Four identical supports hold a top plate over a vehicle's floor plate; 800 are needed a year.

What they meet:
- Floor plate, 6 thick, and top plate, 6 thick, with 87 between them. Both are countersunk for M6, and both outer faces must stay flush.
- A spring under the top plate is 44 longer than its room and pushes with 450 N once compressed. Fitters must close it with hand tools only.
- Two of the supports wear a rubber hose of 15 bore as a buffer. A stop lug strikes it with up to 900 N, about 55 above the floor plate.
- The other two pass through forks 16.6 wide on a sliding plate.

Closing the spring by hand decides the threads. A countersunk M6 × 55 screw reaches 49 below the top plate, so it catches by 5 mm while the spring is still 44 too long. It must be threaded to the head: a standard one has only 24 of thread, and its shank would jam in the support 25 short of home. Four such screws then draw the plate down evenly. The upper thread is therefore 51 deep, and the lower one only 14. Some 13 mm of solid bar remains between the two drillings.

The diameter is 16: it stretches the hose by 1 mm, so the hose stays put, and it runs in the forks with 0.6 of play. A blow of 900 N at 55 of the 87 mm gives 18 N m, or about 46 MPa with the threaded hole allowed for.

Bright bar of free-cutting steel needs no turning outside. Both ends are faced, chamfered 0.5 and tapped.

The part in CadQuery (millimetres):

```python
"""Post."""

import cadquery as cq

PITCH = {3: 0.5, 4: 0.7, 5: 0.8, 6: 1.0, 8: 1.25}
CORE = {3: 2.5, 4: 3.3, 5: 4.2, 6: 5.0, 8: 6.8}
DRILL_POINT = 0.3
SKIN = 3
PAD = 6
LEAD = 0.5
DECK_Z = 280
LEDGE_Z = DECK_Z - SKIN
BRIDGE_Z = 178
BRIDGE_TOP = BRIDGE_Z + PAD
TOP_Z = LEDGE_Z - PAD
POST_D = 16


def blind_thread(m, depth):
    """A tapped hole down from z = 0; its core hole goes three pitches deeper."""
    deep = depth + 3 * PITCH[m]
    return (
        cq.Workplane("XZ")
        .polyline([(0, 0), (m / 2, 0), (m / 2, -depth), (CORE[m] / 2, -depth), (CORE[m] / 2, -deep), (0, -deep - DRILL_POINT * CORE[m])])
        .close()
        .revolve(360, (0, 0), (0, 1))
    )


FOOT_THREAD = 14
DRAW_L = 55  # the top plate's screws, threaded to the head: they catch by 5 before the spring is touched
POST_L, POST_THREADS = TOP_Z - BRIDGE_TOP, (FOOT_THREAD, DRAW_L - PAD + 2)

foot_depth, top_depth = POST_THREADS

post = (
    cq.Workplane("XY")
    .circle(POST_D / 2)
    .extrude(POST_L)
    .edges("%CIRCLE")
    .chamfer(LEAD)
    .cut(blind_thread(6, foot_depth).rotate((0, 0, 0), (1, 0, 0), 180))
    .cut(blind_thread(6, top_depth).translate((0, 0, POST_L)))
)

result = post
```
